We need 200 small gears a year to drive the angle encoder of a steered wheel; each runs on a fixed ring gear of module 4 with 94 teeth and no profile shift, 228 mm from its axis, and carries only the drag of an encoder and two small bearings. The gear slides from above onto a 15 mm shaft and rests on a collar; the shaft reaches 23 mm above that collar, with a 5 mm key 16 mm long centred 11 mm up. Measured from the same collar, the ring's teeth run from 7 to 47 mm and the vehicle's underside lies at 57 mm. It must not lift or rattle on its shaft, since play there reads as steering error, and the teeth stand open to dust.

Centre distance and module leave one answer without profile shift: 2 × 228/4 − 94 = 20 teeth.

Drag asks for little width, so the teeth are 17 mm wide. They sit from 14 to 31 mm above the collar, wholly within the ring's band. Below them a 40 mm hub leaves room for an M6 set screw, 7 mm up. It bears on the key, which stops the gear lifting and takes up the play.

The blank is turned from C45, the teeth hobbed and the keyway broached through the 15 mm bore. Strength doesn't call for case hardening. Dust in an open mesh does wear teeth, so they are induction hardened, and the bore is then ground to run true with them.

Tooth thickness is reduced by 0.15 mm for backlash, so that the mesh doesn't bind at the ring's high spot.

CAD program (build123d, mm):

```python
"""Feedback pinion."""

import math
from build123d import *

UP = (Align.CENTER, Align.CENTER, Align.MIN)
EDGE = 0.5
PRESSURE_ANGLE, HOB_NOSE = 20, 0.2
KEYWAY = {5: (3, 2.3), 6: (3.5, 2.8)}  # DIN 6885: depth in shaft and hub
FEEDBACK_GEAR = (4, 20, 0, 0.15)
FEEDBACK_BEARING = (15, 32, 9)  # 6002
FEEDBACK_HUB = 40
FEEDBACK_HUB_L = 14
FEEDBACK_FACE = 17
FEEDBACK_BOSS = 58
FEEDBACK_KEY = (5, 16)
SET_SCREW_Z = 7


def polar(r, angle, centre=(0, 0)):
    return (centre[0] + r * math.cos(math.radians(angle)), centre[1] + r * math.sin(math.radians(angle)))


def spaced(count, start=0):
    return [start + 360 * k / count for k in range(count)]


def tip_d(gear):
    module, teeth, shift, _ = gear
    return module * (teeth + 2 + 2 * shift)


def root_d(gear):
    module, teeth, shift, _ = gear
    return module * (teeth - 2.5 + 2 * shift)


def stepped(start, *steps, lead=EDGE, bore=False):
    """A turned contour as (diameter, z) from start upward; each step is (diameter, z of its end). Outer corners are chamfered by lead."""
    way, points = -1 if bore else 1, []
    for k, (d, end) in enumerate(steps):
        first = k == 0 or way * (d - steps[k - 1][0]) > 2 * lead
        last = k == len(steps) - 1 or way * (d - steps[k + 1][0]) > 2 * lead
        points += [(d - 2 * way * lead, start), (d, start + lead)] if first else [(d, start)]
        points += [(d, end - lead), (d - 2 * way * lead, end)] if last else [(d, end)]
        start = end
    return points


def half_section(outside, bore=None):
    bore = bore or [(0, outside[0][1]), (0, outside[-1][1])]
    return Face(Wire.make_polygon([(d / 2, 0, z) for d, z in outside + bore[::-1]]))


def flank(gear, inner, outer, pressure):
    """Radius and half tooth angle along an involute flank; a hobbed one starts with the fillet that the hob's corner leaves."""
    module, teeth, shift, backlash = gear
    alpha, pitch = math.radians(pressure), module * teeth / 2
    half = (module * (math.pi / 2 + 2 * shift * math.tan(alpha)) - backlash) / (2 * pitch) + math.tan(alpha) - alpha
    foot, root = inner / 2, []
    if inner == root_d(gear):
        nose = HOB_NOSE * module
        depth, corner = pitch - foot - nose, module * (math.pi / 4 - 1.25 * math.tan(alpha)) + backlash / 2 - nose * math.tan(math.pi / 4 - alpha / 2)
        for rolled in (share * depth / math.tan(alpha) for share in (0, 0.15, 0.35, 0.65, 1)):
            reach = 1 + nose / math.hypot(rolled, depth)
            along, out = reach * rolled, pitch - reach * depth
            root.append((math.hypot(along, out), math.pi / teeth - math.atan2(along, out) + (rolled - corner) / pitch))
        foot = root.pop()[0]
    radii = [foot + (outer / 2 - foot) * (k / 4) ** 1.4 for k in range(5)]
    rolls = [math.acos(min(1, pitch * math.cos(alpha) / r)) for r in radii]
    return [(r, math.degrees(angle)) for r, angle in root + [(r, half - math.tan(a) + a) for r, a in zip(radii, rolls)]]


def teeth_face(gear, inner=None, outer=None, turn=0, pressure=PRESSURE_ANGLE):
    """The face of a spur gear, or of the opening in a ring gear, with a tooth at turn."""
    side, step, edges = flank(gear, inner or root_d(gear), outer or tip_d(gear), pressure)[:: 2 if gear[1] > 60 else 1], 360 / gear[1], []
    (foot, wide), (tip, narrow) = side[0], side[-1]
    for angle in spaced(gear[1], turn):
        for way in (-1, 1):
            points = [polar(r, angle + way * half) for r, half in side]
            edges += [Edge.make_three_point_arc(*points[k : k + 3]) for k in range(0, len(points) - 1, 2)]
        edges.append(Edge.make_three_point_arc(*(polar(tip, angle + a) for a in (-narrow, 0, narrow))))
        edges.append(Edge.make_three_point_arc(*(polar(foot, angle + a) for a in (wide, step / 2, step - wide))))
    return Face(Wire(edges))


def keyway(bore, width, start, end):
    with Locations((0, 0, start)):
        Box(bore / 2 + KEYWAY[width][1], width, end - start, align=(Align.MIN, Align.CENTER, Align.MIN), mode=Mode.SUBTRACT)


def radial(angle, r, z):
    """A frame on a radius, with its z outward."""
    return Plane((*polar(r, angle), z), (0, 0, 1), (*polar(1, angle), 0))


FEEDBACK_L = FEEDBACK_HUB_L + FEEDBACK_FACE + 1
FEEDBACK_OUTSIDE = stepped(0, (FEEDBACK_HUB, FEEDBACK_HUB_L), (tip_d(FEEDBACK_GEAR), FEEDBACK_L - 1), (FEEDBACK_BOSS, FEEDBACK_L))
FEEDBACK_BORE = stepped(0, (FEEDBACK_BEARING[0], FEEDBACK_L), bore=True)


def cut_teeth(gear, start, end):
    """The gaps of a spur gear, as the hob takes them out of its blank."""
    blank = Face(Wire.make_circle(tip_d(gear) / 2 + 2), [teeth_face(gear, outer=tip_d(gear) + 0.1).outer_wire()])
    extrude(Pos(0, 0, start) * blank, end - start, dir=(0, 0, 1), mode=Mode.SUBTRACT)


with BuildPart() as pinion:
    revolve(half_section(FEEDBACK_OUTSIDE, FEEDBACK_BORE), Axis.Z)
    cut_teeth(FEEDBACK_GEAR, FEEDBACK_HUB_L, FEEDBACK_L)
    keyway(FEEDBACK_BEARING[0], FEEDBACK_KEY[0], 0, FEEDBACK_L)
    with Locations(radial(0, 0, SET_SCREW_Z)):  # M6 set screw on the key
        Cylinder(3, FEEDBACK_HUB, align=UP, mode=Mode.SUBTRACT)

result = pinion.part
```
